At a robot's wrist, a push rod ends in a steel fork and drives a stud on the hand. As the hand moves, the rod leans up to 47° toward the stud, more than a ball joint gives. The piece between them should allow two crossed rotations.

- Fork: a 12 mm bore through both cheeks, 15 mm over the outside, with a gap of 8.8 mm between them.
- Stud: crosses the fork's bore at right angles, in the middle. Its journal is 6.96 mm across and 9.1 mm long, between a shoulder and a screw head, both 8.5 mm across.
- Turning: up to 48° each way in the fork and 70° on the stud.
- Force: 690 N rated, 1,120 N peak, push and pull.
- Greased at assembly. Four per robot, 200 a year.

Two crossed rotations need two crossed cylinders, and one short pin with a hole through it provides both. It is turned from phosphor bronze, which slides on the steel fork and stud without separate bushes.

The pin is 11.96 mm across, 0.04 mm under the fork's bore, and 15 mm long, flush with the cheeks. Less the end chamfers, the cheeks bear on 15 - 8.8 - 0.8 = 5.4 mm of it: 1,120 / (12 × 5.4) = 17 MPa at the peak. The cross hole is 7 mm.

The stud's shoulder and screw head need flat faces to run on. Both sides are therefore spot-faced to 8.8 mm diameter, 1.5 mm deep. That leaves 9 mm between the faces, so 0.1 mm of end play on the stud. The pressure in the cross hole is 1,120 / (7 × 9) = 18 MPa at most. The flat faces carry more: when the rod leans 47°, 1,120 × sin 47° = 819 N pushes along the stud onto one of them. Only about 17 mm² of it lies under the shoulder or the screw head, as the hole and the pin's round sides take the rest: 819 / 17 = 48 MPa at the peak. The bronze does not yield at that, but these faces will wear before the hole does, so the end play is what to check in service. Small chamfers at the ends help it into the fork.

The part in CadQuery (millimetres):

```python
"""Swivel. Turns about its own axis in the fork, and about its cross hole on the stud; greased."""

import cadquery as cq

SLIP = 0.04  # play of a pilot, a pin or a bonded seat; it comes off the shaft
LEAD_IN = 0.4

SWIVEL = 12
SWIVEL_LENGTH = 15
SWIVEL_HUB = 9
SWIVEL_BORE = 7
ROD_FORK_SLOT = (8.8, 12)


def cross_hole(d, length=400):
    """A hole along x through the whole piece."""
    return cq.Workplane("YZ").circle(d / 2).extrude(length / 2, both=True)


def make_swivel_blank():
    return (
        cq.Workplane("XY")
        .circle((SWIVEL - SLIP) / 2)
        .extrude(SWIVEL_LENGTH / 2, both=True)
        .edges("%CIRCLE")
        .chamfer(LEAD_IN)
    )


recess = (
    cq.Workplane("YZ")
    .workplane(offset=SWIVEL_HUB / 2)
    .circle(ROD_FORK_SLOT[0] / 2)
    .extrude((SWIVEL - SWIVEL_HUB) / 2)
)

swivel = (
    make_swivel_blank()
    .cut(cross_hole(SWIVEL_BORE))
    .cut(recess)
    .cut(recess.mirror("YZ"))
)

result = swivel
```
